Behind the battery of a small aircraft something must keep it from sliding aft at launch, and hold the socket that it plugs into.

Datum: the battery's rear face on the centre line, x aft, z up from the deck.
- The battery is 72 mm wide and 56 mm high, and pushes aft with 44 N.
- The socket measures 16 x 16 x 8 mm. Its plug adds 16 mm and is pulled by hand through a hatch above, so fingers must reach it over the battery. Two 3.4 mm leads, 7.2 mm apart, leave the socket's back.
- The 3 mm deck has M3 holes at x = 6.3, y = ±21 mm. On the centre line it ends at x = 11.5 mm, at a round opening. Other equipment begins at x = 29 mm.
- 60 a year.

Two jobs in 11 mm of deck call for one piece: a low pad and a tower. Sintering PA12 forms the undercut tower without tooling.

The pad is 52 mm wide, 10 mm high and 2 mm thick, on a 3 mm foot that ends at x = 10.8 mm. If the battery pushes with 44 N at the pad's top edge, the pad bends to 9 MPa and each bolt is pulled with about 49 N. Both are small, so the tower need not help.

The tower holds the socket mouth up, 55 mm above the deck. The plug then stands almost wholly above the 56 mm battery, free to the fingers. Its pocket has 0.1 mm of play a side and 2 mm walls, 1.9 mm on the battery's side. The socket must be glued in, since nothing else keeps it from coming up with the plug. Two ledges, 1.5 mm wide, carry the socket, and the opening between them passes both leads into a hollow that is open to the rear. The tower leans out over the deck's opening to x = 13.9 mm, since only the foot needs the deck.

The part in CadQuery (millimetres):

```python
"""Battery stop. Its low pad takes the battery's 44 N at the launch. Its tower holds the socket mouth up, so that the plug stands above the battery, free to the fingers.
The brief's datum, on the battery's rear face at the deck's top, lies here at x = 294, z = -19."""

import cadquery as cq

PLY = 3
DECK_Z = -22
DECK_TOP = DECK_Z + PLY
BATTERY_X = 126
BATTERY = (168, 72, 56)
TOWER_FOOT, TOWER_PAD, TOWER_BOLT_Y, TOWER_WALL, TOWER_BACK = (10.5, 52, 3), 10, 21, 2, 1.5  # the stop behind the battery, which carries its socket
XT60 = (16, 16, 8)
BATTERY_SOCKET_Z = 36


def block(xs, ys, zs):
    """A box between two values on each axis."""
    (x0, x1), (y0, y1), (z0, z1) = sorted(xs), sorted(ys), sorted(zs)
    return cq.Workplane("XY", origin=(x0, y0, z0)).box(x1 - x0, y1 - y0, z1 - z0, centered=False)


TOWER_X = BATTERY_X + BATTERY[0] + 0.3
TOWER_BOLTS = [(TOWER_X + TOWER_FOOT[0] - 4.5, side * TOWER_BOLT_Y) for side in (1, -1)]
BATTERY_SOCKET_X = TOWER_X + TOWER_BACK + TOWER_WALL + XT60[2] / 2

length, width, thickness = TOWER_FOOT
floor, half_l, half_w = BATTERY_SOCKET_Z - XT60[0], XT60[2] / 2 + 0.1, XT60[1] / 2 + 0.1
xs = (BATTERY_SOCKET_X - half_l, BATTERY_SOCKET_X + half_l)

foot = block((TOWER_X, TOWER_X + length), (-width / 2, width / 2), (DECK_TOP, DECK_TOP + thickness))
pad = block((TOWER_X, TOWER_X + TOWER_WALL), (-width / 2, width / 2), (DECK_TOP, DECK_TOP + TOWER_PAD))
tower = (
    cq.Workplane("XZ")
    .polyline([
        (TOWER_X + TOWER_BACK, DECK_TOP),
        (TOWER_X + length, DECK_TOP),
        (xs[1] + TOWER_WALL, floor - 2),
        (xs[1] + TOWER_WALL, BATTERY_SOCKET_Z - 3),
        (TOWER_X + TOWER_BACK, BATTERY_SOCKET_Z - 3),
    ])
    .close()
    .extrude(half_w + TOWER_WALL, both=True)
)
bolts = (
    cq.Workplane("XY", origin=(0, 0, DECK_TOP))
    .pushPoints(TOWER_BOLTS)
    .circle(3.4 / 2)
    .extrude(thickness)
)

result = (
    foot.union(pad)
    .union(tower)
    .cut(block(xs, (-half_w, half_w), (floor, 100)))
    .cut(block(xs, (1.5 - half_w, half_w - 1.5), (floor - 3, floor)))
    .cut(block((xs[0], xs[1] + 10), (-half_w, half_w), (DECK_TOP + thickness, floor - 2)))
    .cut(bolts)
)
```
